This part carries a driven wheel of a delivery robot on its gearbox shaft. Positions are measured outward from the wheel's middle plane.

- Shaft: 19.96 mm, from a shoulder at -24 to a lock nut at +15. It has a 6 mm parallel key, 28 mm long, centred at -5.
- Wheel: seats at -6, has a 44 mm centring bore from there to +16, and four M8 bolts on a 62 mm circle, entered from outside.
- The wheel's recess inboard of -6 is 94 mm across.
- Torque: 50 N m in either direction, when the parking brake holds. Radial load 1.6 kN.
- Wheels come off in service; the hub stays on.
- Wet and salty surroundings; 200 a year.

Torque goes through the key, so I check that first. At a 10 mm radius, 50 N m is 5 kN. The key's straight flank is 22 mm long and stands 2.5 mm into the hub, so the pressure is 91 MPa. C45 takes this reversing load; aluminium would sooner wear loose.

The hub fills the whole 39 mm between shoulder and nut, and the nut clamps it there. Its 20 mm bore slides on with 0.04 mm of clearance, so a puller is seldom needed. The broached keyway still leaves 9 mm of wall.

A flange 78 mm across and 10 mm thick holds the tapped M8 holes, set 45 degrees from the key. The 43.9 mm barrel centres the wheel while its bolts are started. Turning in two chuckings makes all the round faces; zinc covers the outside.

The part in build123d (millimetres):

```python
"""Rear hub."""

import math
from build123d import *

BOLT_PCD = 62
HUB_D = 44
HUB_IN = -24
HUB_OUT = 15
HUB_FLANGE = (78, -16, -6)


def sin(degrees):
    return math.sin(math.radians(degrees))


def cos(degrees):
    return math.cos(math.radians(degrees))


def block(x0, x1, y0, y1, z0, z1):
    return Solid.make_box(abs(x1 - x0), abs(y1 - y0), abs(z1 - z0), Plane((min(x0, x1), min(y0, y1), min(z0, z1))))


def circle_of(pcd, count, start=0.0, x=0.0):
    return [(x + pcd / 2 * cos(start + 360 * k / count), pcd / 2 * sin(start + 360 * k / count)) for k in range(count)]


def drills(d, points, plane=Plane.XY, depth=30.0):
    """Holes to subtract, square to the plane and so deep to each side of it."""
    with BuildPart() as holes:
        with Locations(plane):
            with Locations(*points):
                Cylinder(d / 2, 2 * depth)
    return holes.part


def lands(z, *steps, bore=False, edge=0.5):
    """A turned profile as (diameter, z) from z upward through steps (diameter, end), with its outside corners chamfered."""
    points, way = [], -1 if bore else 1
    for k, (d, end) in enumerate(steps):
        first = edge * (k == 0 or way * (d - steps[k - 1][0]) > 2 * edge)
        last = edge * (k == len(steps) - 1 or way * (d - steps[k + 1][0]) > 2 * edge)
        points += [(d - 2 * way * first, z)] * bool(first) + [(d, z + first), (d, end - last)] + [(d - 2 * way * last, end)] * bool(last)
        z = end
    return points


def turned(outside, inside=None):
    """A solid about z from its profiles, each (diameter, z) upward."""
    inside = inside or [(0, outside[0][1]), (0, outside[-1][1])]
    with BuildPart() as part:
        with BuildSketch(Plane.XZ):
            Polygon(*[(d / 2, z) for d, z in outside + inside[::-1]], align=None)
        revolve(axis=Axis.Z)
    return part.part


KEYS = {2: (1.2, 1.0), 3: (1.8, 1.4), 5: (3, 2.3), 6: (3.5, 2.8)}  # DIN 6885: width; depth in the shaft, depth in the hub


def keyway(d, width):
    return block(0, d / 2 + KEYS[width][1], -width / 2, width / 2, -400, 400)


HUB = lands(HUB_IN, (HUB_D, HUB_FLANGE[1]), (HUB_FLANGE[0], HUB_FLANGE[2]), (HUB_D - 0.1, HUB_OUT))
REAR_HUB_BORE = lands(HUB_IN, (20, HUB_OUT), bore=True)

with BuildPart() as hub:
    add(turned(HUB, REAR_HUB_BORE))
    add(drills(8, circle_of(BOLT_PCD, 4, 45)), mode=Mode.SUBTRACT)  # M8
    add(keyway(20, 6), mode=Mode.SUBTRACT)

result = hub.part
```
